Two plain bearings carry a small hardened gear in a servo, one below it and one above.

- Journals: steel, 1.98 mm across, 2.3 mm long. The gear's shoulders may rest on the bearings.
- Seats: 4 mm H7 holes in aluminium. The upper one is 2.0 mm deep, beneath a recess 5.2 mm across and 0.4 mm deep; nothing may stand out of that recess. The lower hole is open and deeper, with a flat face round it.
- Load: up to 180 N for a second at stall, far less in running, at about 2,000 rpm.
- Grease is applied once, at assembly.
- One design has to serve both places: 6,000 a year.

The upper seat sets the shape: a body that goes 2.0 mm deep and a flange 0.4 mm thick that fills the recess flush. With a 5 mm flange the same bush stops against the flat face of the lower hole, so one part does for both ends, and its flange takes the gear's shoulder.

Phosphor bronze suits a hardened journal with a single greasing. At stall, 180 N on about 1.5 mm of full contact is 180 / (1.98 x 1.5) = 61 MPa, for a second at almost no speed.

The bush is turned to 4.02 mm js6, which is tight in every H7 hole, by 0.004 mm at least. The bore is 2.00 mm. Lead-ins of 0.3 mm help the body into its seat and the journal into the flanged end, which matters for the upper bush, since its gear is met blind as the case closes.

CAD program (CadQuery, mm):

```python
"""Second bush."""

import math
import cadquery as cq

LEAD_IN, LEAD_IN_ANGLE = 0.3, 30  # on the body's end and in the bore's mouth
TAPER = LEAD_IN * math.tan(math.radians(LEAD_IN_ANGLE))
PRESS = 0.02
JOURNAL_BORE = 2
SECOND_BUSH_D = 4
SECOND_BUSH_L = 2.4
FLANGE_D = 5
FLANGE_T = 0.4

seat_r, bore_r = (SECOND_BUSH_D + PRESS) / 2, JOURNAL_BORE / 2

# Half section, radius along x and height along z
bush = (
    cq.Workplane("XZ")
    .moveTo(bore_r, 0)
    .lineTo(seat_r - TAPER, 0)
    .lineTo(seat_r, LEAD_IN)
    .lineTo(seat_r, SECOND_BUSH_L - FLANGE_T)
    .lineTo(FLANGE_D / 2, SECOND_BUSH_L - FLANGE_T)
    .lineTo(FLANGE_D / 2, SECOND_BUSH_L)
    .lineTo(bore_r + TAPER, SECOND_BUSH_L)
    .lineTo(bore_r, SECOND_BUSH_L - LEAD_IN)
    .close()
    .revolve(360, (0, 0, 0), (0, 1, 0))
)

result = bush
```
